- Job: turn a steering servo's shaft torque into a pull on the car's steering link.
- Datum: shaft axis and the shaft's end face, z = 0.
- Shaft: 23-tooth spline, 5.9 mm over the tips, 5.3 mm at the roots, from z -2.6 to 0, with a 0.4 mm lead-in. M3 thread in its end, 5 mm deep.
- Screw: M3 x 5, head 5.6 mm across and 1.4 mm high, not to stand proud.
- Link: ball stud 18 mm from the axis, with two nearer settings evenly spaced down to 7.5 mm, on either side. Studs need a 1.4 mm starting hole.
- Below: servo boss up to z -2.6; chassis plate up to z -1.9, with a 15 mm hole round the shaft.
- Above: free up to z 4.6.
- Load: 0.9 N m, or 50 N at 18 mm. Mud and water.
- 20,000 a year.

The link may sit on either side, so the horn is a straight bar with two equal arms, 42.6 x 11.8 x 2.4 mm with round ends. Injection moulded PA6-GF30 is enough: at the hub's edge, 50 N x 13.5 mm on this section gives about 12 MPa, and the spline's flanks see about 320 N / (23 x 0.3 x 1.6 mm) = 29 MPa.

The arms must pass over the chassis plate while the spline sits down in its hole. A 9 mm hub therefore reaches 2.5 mm below the arms and stops 0.3 mm above the servo's boss.

The spline socket is 2.3 mm deep and 0.03 mm smaller across than the shaft, which makes a snug push fit without play. A cone at its mouth guides the teeth in.

The screw head lies in a recess 6.6 mm across and 1.7 mm deep, 0.3 mm below the surface. It clamps a 0.9 mm web, which leaves 4.1 mm of screw in the shaft. Three 1.4 mm holes in each arm, at 7.5, 12.75 and 18 mm, take the studs.

CAD program (build123d, mm):

```python
"""Horn. Its top face lies on z = 0, and the shaft's end face, the brief's datum, on z = -2.6.
SHAFT_TOP, HORN_TOP and HUB_Z are heights above the servo's underside."""

import math
from build123d import *

SPLINE_TEETH = 23
SPLINE_D = 5.9
SPLINE_ROOT_D = 5.3
SHAFT_TOP = 30.0
HORN_TOP, HORN_T, HORN_L, HORN_W = 32.6, 2.4, 42.6, 11.8
HORN_HOLES, HORN_HOLE_D = (7.5, 12.75, 18), 1.4
RECESS_D = 6.6
RECESS_DEPTH = 1.7
HORN_SCREW_HOLE = 3.2
HUB_D, HUB_Z, SPLINE_PRESS = 9, 27.7, 0.03  # the socket is so much smaller across than the spline: a snug push fit
UP = (Align.CENTER, Align.CENTER, Align.MIN)
SIDES = (-1, 1)


def level(z):
    return Plane.XY.offset(z)


def polar(r, angle):
    return r * math.cos(angle), r * math.sin(angle)


def spline_outline(smaller=0.0):
    """The output's serration, one tooth on +x."""
    tip, root = (SPLINE_D - smaller) / 2, (SPLINE_ROOT_D - smaller) / 2
    step = 2 * math.pi / SPLINE_TEETH
    corners = ((root, -0.42), (tip, -0.1), (tip, 0.1), (root, 0.42))
    with BuildSketch() as outline:
        Polygon(*[polar(r, (k + part) * step) for k in range(SPLINE_TEETH) for r, part in corners], align=None)
    return outline.sketch


with BuildPart() as horn:
    with BuildSketch(level(-HORN_T)):
        SlotOverall(HORN_L, HORN_W, rotation=90)
    extrude(amount=HORN_T, taper=1)
    fillet(horn.edges().group_by(Axis.Z)[-1], 0.2)
    with BuildSketch(level(-HORN_T)):
        Circle(HUB_D / 2)
    extrude(amount=HUB_Z - HORN_TOP + HORN_T, taper=2)
    fillet(horn.edges().filter_by(GeomType.CIRCLE).group_by(Axis.Z)[1].sort_by(SortBy.RADIUS)[0], 0.6)
    with BuildSketch(level(HUB_Z - HORN_TOP)):
        add(spline_outline(SPLINE_PRESS))
    extrude(amount=SHAFT_TOP - HUB_Z, mode=Mode.SUBTRACT)
    with Locations((0, 0, HUB_Z - HORN_TOP)):
        Cone(SPLINE_D / 2 + 0.15, SPLINE_D / 2 - 0.45, 0.4, align=UP, mode=Mode.SUBTRACT)
    CounterBoreHole(HORN_SCREW_HOLE / 2, RECESS_D / 2, RECESS_DEPTH, HORN_TOP - HUB_Z)
    with Locations(*[(0, side * r) for r in HORN_HOLES for side in SIDES]):
        Hole(HORN_HOLE_D / 2)

result = horn.part
```
